Design the ring round a reversible thruster propeller on an underwater vehicle. The datum is the propeller's mid-plane: the blades are 282 mm across and reach 24 mm either side of it. The ring is carried at one end only, by a flat spoked plate whose face is 75 mm from the datum, with four 6.6 mm holes on a 324 mm circle and an outer edge of 340 mm. The propeller gives about 1.8 kN either way, and up to half of that may act on the ring. It lives in sea water, and knocks are common. Supply 72 a year.

Seventy-two rings a year don't justify a mould, so each is turned from acetal tube. Acetal machines cleanly, doesn't corrode, weighs little in water and gives under a knock.

The bore is 286 mm, which leaves 2 mm round the blades. It runs straight for 30 mm each side of the mid-plane, past the blades' full length. Thrust is wanted both ways, so both ends open out: a curved mouth, 11 mm wider in radius, on the carrier's side, and a straight flare of 6 mm at the other.

The outside is 340 mm at the carrier, to match its edge, and tapers to 316 mm at the free end. That takes off material where no screw needs it.

At the carrier's face the wall is 16 mm thick. Four M6 threads, 18 mm deep, sit in its middle. Half the thrust puts about 0.23 kN on each screw, which is light for threads in plastic.

The part in OpenSCAD (millimetres):

```openscad
// Duct.

$fn = 360;

DUCT_OD = 340;
DUCT_BORE = 286;
DUCT_L = 150;
DUCT_PCD = 324;
M6_PITCH = 1;
eps = 0.01;

end = DUCT_L / 2;
bore = DUCT_BORE / 2;
outside = DUCT_OD / 2;

// The flare leaves the bore tangentially and ends at the top face.
flare_start = 30;
flare_w = 11;
flare_h = end - flare_start;
flare_r = (flare_w * flare_w + flare_h * flare_h) / (2 * flare_w);
flare_angle = asin(flare_h / flare_r);
flare_steps = 24;

module ring(pcd, count, z = 0, start = 45) {
    for (k = [0 : count - 1])
        rotate([0, 0, start + 360 * k / count])
            translate([pcd / 2, 0, z])
                children();
}

// Hole that goes down from the origin.
module drill(d, depth) {
    translate([0, 0, -depth])
        cylinder(d = d, h = depth + eps);
}

// Blind thread; the core hole goes three pitches further.
module tap(d, depth, pitch) {
    drill(d, depth);
    drill(d - pitch, depth + 3 * pitch);
}

module profile() {
    polygon(concat(
        [
            [bore + flare_w, end],
            [outside - 1, end],
            [outside, end - 1],
            [outside, 40],
            [bore + 15, -end],
            [bore + 6, -end],
            [bore, -30]
        ],
        [
            for (i = [0 : flare_steps - 1])
                let (a = flare_angle * i / flare_steps)
                    [bore + flare_r * (1 - cos(a)), flare_start + flare_r * sin(a)]
        ]
    ));
}

difference() {
    rotate_extrude()
        profile();
    ring(DUCT_PCD, 4, end)
        tap(6, 18, M6_PITCH);
}
```
